Please design the cover over the electronics well of a pipe crawler's hull. We need 80 a year.

Datum is the middle of the well, on the hull's top face. The well is 90 wide and 166 long with 10.5 mm corners, and a 2 mm O-ring lies in the hull round it. The face is 116 by 192 mm. M4 threads, 8 deep, stand at x ±53.5 with y ±26 and ±76, and at x ±24 with y ±91.5. Another cover butts against the front edge (y = -96).

A nitrogen valve goes in at x 0, y -22: M10 × 1, 9 mm of thread, sealing under its 22 mm hexagon head. Below the joint you have 2 mm before the circuit board's parts. Inside is 0.5 bar, 1 bar at test. Outside is sewage with grit, and dealers open the cover often.

The valve sets the thickness: 9 mm of thread wants a 10 mm plate. At 1 bar that plate is hardly loaded, about 9 MPa across the 107 mm between screw rows.

I mill it from 6061 plate on both sides and anodise it. A 1.5 mm spigot, 0.15 mm smaller all round than the well, drops in and centres the lid while the screws are started. It stays inside the 2 mm of room.

The side screws are only 4.5 mm from the edge. A round counterbore for an M4 head would leave a 0.7 mm wall there, so each of the twelve heads sits in a 9 mm wide notch that runs out through the edge. Grit can also be raked out of it, but for the two at the front: they open against the other cover, so grit has to be lifted out of them from above. The notches are 4.5 mm deep, which sinks the 4 mm heads and leaves 5.5 mm under them. The upper edge has a 1.5 mm chamfer. The lid is 191.9 mm long, 0.1 short at the front, so that it doesn't bind on its neighbour.

The part in build123d (millimetres):

```python
"""Deck lid. The middle of the well, the brief's datum, lies at x 0, y 122 here; z = 0 is the hull's top face, and z points up."""

import math
from build123d import *

SIDES = (-1, 1)  # right, left
CLEAR = {2: 2.4, 2.5: 2.9, 3: 3.4, 4: 4.5, 5: 5.5, 6: 6.6}
TAIL_Y = 218
DECK_X = 58
DECK_Y = 26
CORNER_R = 10.5
EDGE_R = 4
DECK_WELL = (45, 39, 205)
LID_T = 10
LID_SPIGOT = 1.5
LID_NOTCH = 4.5
LID_CHAMFER = 1.5
DECK_SCREWS = [(s * 53.5, y) for s in SIDES for y in (46, 96, 148, 198)] + [(s * 24, y) for s in SIDES for y in (DECK_Y + 4.5, TAIL_Y - 4.5)]
FILL_Y = 100


def section(*corners):
    """Half section of a round piece, from corners (diameter, z) or (diameter, z, chamfer)."""
    points = [Vector(c[0] / 2, 0, c[1]) for c in corners]
    outline = []
    for k, (corner, here) in enumerate(zip(corners, points)):
        neighbours = (points[k - 1], points[(k + 1) % len(points)])
        outline += [here + (p - here).normalized() * corner[2] for p in neighbours] if len(corner) > 2 else [here]
    return Face(Wire.make_polygon(outline))


def hole(*steps):
    """Sinks a hole of (diameter, depth) steps at the active locations."""
    corners = [(0, 0), *((d, -z) for d, z in steps), (0, -steps[-1][1])]
    add(Solid.revolve(section(*corners), 360, Axis.Z), mode=Mode.SUBTRACT)


def plain(d, depth):
    hole((d, 0), (d, depth))


def rounded(width, length, r, x=0, y=0):
    """A rounded rectangle that can be drawn larger all round."""
    def outline(more=0):
        with BuildSketch() as sketch:
            with Locations((x, y)):
                RectangleRounded(width + 2 * more, length + 2 * more, r + more)
        return sketch.face()
    return outline


def well(half, front, rear):
    return rounded(2 * half, rear - front, CORNER_R, 0, (front + rear) / 2)


def finish_lid(opening, screws, half, front, rear):
    """A lid's spigot, and its screws, whose heads sit in notches that are open to the edge."""
    extrude(well(*opening)(-0.15), -LID_SPIGOT)
    with BuildSketch(Plane.XY.offset(LID_T)) as notches:
        for x, y in screws:
            way = (math.copysign(1, x), 0) if half - abs(x) < 6 else (0, -1 if y - front < rear - y else 1)
            SlotCenterPoint((x + 4 * way[0], y + 4 * way[1]), (x, y), 9)
    extrude(notches.sketch, -LID_NOTCH, mode=Mode.SUBTRACT)
    with Locations(*[(x, y, LID_T) for x, y in screws]):
        plain(CLEAR[4], LID_T)


with BuildPart() as lid:
    extrude(rounded(2 * DECK_X, TAIL_Y - DECK_Y - 0.1, EDGE_R, 0, (DECK_Y + TAIL_Y + 0.1) / 2)(), LID_T)
    chamfer(lid.edges().group_by(Axis.Z)[-1], LID_CHAMFER)
    finish_lid(DECK_WELL, DECK_SCREWS, DECK_X, DECK_Y, TAIL_Y)
    with Locations((0, FILL_Y, LID_T)):
        plain(10, LID_T + LID_SPIGOT)

result = lid.part
```
